This spring holds a pair of dividers together and drives its points apart. It presses two flat leg heads, 2.81 mm thick and in one plane, inward against a fulcrum. Measured from the fulcrum's centre, each head has a round pocket, 1 mm wide, in its outer edge: 2.3 mm behind and 8.6 mm to the side when shut, 6.1 mm behind and 6.5 mm to the side when wide open. The spring must stay hooked in both, must not slip off sideways, and needs at least 30 N per side wide open and as much as it can bear when shut. A flange of 11.7 mm diameter surrounds the fulcrum, and the heads reach 15.7 mm behind it when wide open. On the centre line at the back, the spring carries a handle with an M3 stud, a 5.2 mm shoulder outside and a 5.5 mm hexagon nut inside. Indoor use, damp hands; 6,000 a year.

The pockets come 2.1 mm inward as the legs open, so the spring needs far more bend than that in reserve. A C of spring steel strip, 0.8 mm thick and 27.2 mm across, gives it. It is drawn as it sits on shut legs, and is formed tighter: from the crown outward, each arm's three bends get 7°, 6° and 1° more on the same length of strip, which brings each end 4.1 mm further in. I estimate 76 N shut and 38 N open. The crown carries the most bending, so the strip is 16.5 mm wide there and tapers to about 10 mm. Beside the 3.2 mm stud hole the stress is 76 x 22.4 / (13.3 x 0.8² / 6) = 1,200 MPa, which calls for hardening and tempering after forming. A 6 mm flat seats the handle and nut.

The ends turn down into the pockets. Forks 2.95 mm wide and 2.4 mm deep straddle the heads, with play so that they can stay as punched; their ears are rounded to 1.7 mm. The finish is black oxide and oil, since electroplating can embrittle steel this hard.

The model, in CadQuery:

```python
"""Bow spring, as it sits on shut legs. The origin is the middle of the crown, 24.7 mm behind the fulcrum's centre; x points to the fulcrum and z along its axis."""

from itertools import accumulate
from math import cos, radians, sin, sqrt, tan
import cadquery as cq

LEG_T = 2.8
NOTCH_Y = 8.6
NOTCH_R = 0.5
BOW_W, BOW_T, BOW_TAPER, BOW_HOLE = 16.5, 0.8, 7.5, 3.2
FORK_W, FORK_DEPTH, EAR_R, FORK_R = LEG_T + 0.15, 2.4, 1.7, 0.5  # the ears straddle the plated leg with play for a slot that is punched and hardened
CROWN_FLAT, BEND_GAP = 6, 1.2  # a flat seat for handle and nut, and the straights between the bends
ARM_RUNS = CROWN_FLAT / 2, BEND_GAP, BEND_GAP
ARM_RADII, ARM_ANGLES = (6, 13.5, 8), (35, 70, 45)  # the round ring as knee, curl and a hook that turns down into the notch
TURNED = [radians(angle) for angle in (0, *accumulate(ARM_ANGLES))]  # the arm's way along each straight, from the crown's
ARM = list(zip(ARM_RUNS, ARM_RADII, TURNED, TURNED[1:]))
HOOK_Y = sum(run * cos(a) + r * (sin(b) - sin(a)) for run, r, a, b in ARM)
PIVOT = (NOTCH_Y - HOOK_Y) / cos(TURNED[-1])  # from the end of the last bend to the notch's centre
BOW_END = PIVOT + sqrt(NOTCH_R**2 - BOW_T**2 / 4) + FORK_DEPTH


def bow_arm(offset):
    """The points of one arm's line, offset outward from its middle, from the crown to the fork."""
    x, y = -offset, 0
    points = [(x, y)]
    for run, radius, a, b in ARM:
        x, y = x + run * sin(a), y + run * cos(a)
        points.append((x, y))
        r = radius + offset
        centre_x, centre_y = x + r * cos(a), y - r * sin(a)
        for turn in ((a + b) / 2, b):  # the bend's middle and end
            x, y = centre_x - r * cos(turn), centre_y + r * sin(turn)
            points.append((x, y))
    points.append((x + BOW_END * sin(TURNED[-1]), y + BOW_END * cos(TURNED[-1])))
    return points


outer, inner = bow_arm(BOW_T / 2), bow_arm(-BOW_T / 2)
profile = cq.Workplane("XY").moveTo(*inner[0])
for side in (outer, inner[::-1]):
    profile = profile.lineTo(*side[0])
    for i in (1, 4, 7):
        profile = profile.lineTo(*side[i]).threePointArc(side[i + 1], side[i + 2])
    profile = profile.lineTo(*side[-1])

# full width at the crown, tapered towards the forks
taper = (
    cq.Workplane("XZ")
    .polyline([
        (-2 * BOW_T, -BOW_W / 2),
        (0, -BOW_W / 2),
        (BOW_W / 2 / tan(radians(BOW_TAPER)), 0),
        (0, BOW_W / 2),
        (-2 * BOW_T, BOW_W / 2),
    ])
    .close()
    .extrude(2 * BOW_W, both=True)
)
bow = profile.close().extrude(BOW_W, both=True).intersect(taper)

# the forks straddle the legs
tip = cq.Plane(
    origin=(*bow_arm(0)[-1], 0),
    xDir=(0, 0, 1),
    normal=(sin(TURNED[-1]), cos(TURNED[-1]), 0),
)
bow = bow.cut(cq.Workplane(tip).rect(FORK_W, 2 * BOW_T).extrude(-FORK_DEPTH))
ears = cq.selectors.DirectionMinMaxSelector(tip.zDir)
bow = bow.faces(ears).edges("not |Z").filter(lambda edge: abs(edge.Center().z) < FORK_W).fillet(FORK_R)
bow = bow.faces(ears).edges("not |Z").filter(lambda edge: abs(edge.Center().z) > FORK_W).fillet(EAR_R)

bow = bow.mirror("XZ", union=True)
bow = bow.cut(cq.Workplane("YZ").circle(BOW_HOLE / 2).extrude(BOW_T, both=True))

result = bow
```
